This is the removable lid of an incubator cabinet, wiped with 70 % ethanol and made 3,000 times a year, its upper face 585 mm above the bench. It drops between painted side panels 478 mm apart and rests at z 584 on the front frame's return, which runs from the front to y 30, and on a partition flange at y 400 to 415; one M4 screw comes through each side panel at y 246, z 568. At the rear it backs a flat cover at y 480, between side-panel returns that end 194 mm from the centreline, and a foam slab 456 mm wide is glued beneath it from y 32 to 400.

Two screws are enough to hold this lid, because it rests on the frame in front of them and on the partition behind them. If the front is lifted, the rear presses on the partition, and the other way round.

It is 1 mm DC01 steel, laser cut, folded and powder coated. At 477.5 mm wide it leaves 0.25 mm a side for paint between it and the side panels.

The side flanges are 28 mm deep and hold clinch nuts 17 mm below the top, with 11 mm of sheet under each nut's centre. They start 33 mm behind the front, 3 mm clear of the frame's returns. The front edge has no flange, so it lies flat on the frame.

A 14 mm rear flange backs the cover. It is cut back 47 mm at each end to pass between the side panels' returns. Exposed cut edges are broken 0.3 mm, since people wipe over them.

CAD program (CadQuery, mm):

```python
"""Top."""

import cadquery as cq

SHEET = 1
HALF = 240
DEPTH = 481
TOP = 585
INSIDE, BACK = HALF - SHEET, DEPTH - SHEET
FIT = 0.25  # a side, round a painted panel that slides into another
EDGE_BREAK = 0.3  # on the cut edges of the outer panels
NESTED = 2 * (INSIDE - FIT)
FRAME_RETURN = 30
REAR_RETURN = 46
CLINCH = 5.4

root = 2.5 * SHEET  # width of a bend and of the reliefs at its ends


def strip(plane, t, length, depth):
    """A flange turned down at the plane's origin, bent at an inside radius of one thickness."""
    return (
        plane.moveTo(-root, 0)
        .lineTo(-2 * t, 0)
        .tangentArcPoint((0, -2 * t), relative=False)
        .lineTo(0, -depth)
        .lineTo(-t, -depth)
        .lineTo(-t, -2 * t)
        .tangentArcPoint((-2 * t, -t), relative=False)
        .lineTo(-root, -t)
        .close()
        .extrude(length)
    )


def across(edge):
    return abs(edge.Length() - SHEET) < 0.01


side = NESTED / 2
front_end = FRAME_RETURN + 3
rear_end = side - (REAR_RETURN + 1)

# The flat sheet, notched for the flanges
outline = [
    (side, 0),
    (side, front_end - root),
    (side - root, front_end - root),
    (side - root, BACK),
    (rear_end + root, BACK),
    (rear_end + root, BACK - root),
]
sheet = (
    cq.Workplane("XY", origin=(0, 0, TOP - SHEET))
    .polyline(outline + [(-x, y) for x, y in reversed(outline)])
    .close()
    .extrude(SHEET)
)

side_flange = strip(
    cq.Workplane("XZ", origin=(side, BACK - root, TOP)), SHEET, BACK - root - front_end, 28
)
rear_flange = strip(
    cq.Workplane("YZ", origin=(-rear_end, BACK, TOP)), SHEET, 2 * rear_end, 14
)
top = sheet.union(side_flange).union(side_flange.mirror("YZ")).union(rear_flange)

# Chamfers the outline on both sides; the holes for clinch nuts stay square
top = (
    top.faces()
    .filter(lambda face: any(across(edge) for edge in face.Edges()))
    .edges()
    .filter(lambda edge: not across(edge))
    .chamfer(EDGE_BREAK)
)

screws = cq.Workplane("YZ").moveTo(246, 568).circle(CLINCH / 2).extrude(HALF, both=True)
result = top.cut(screws)
```
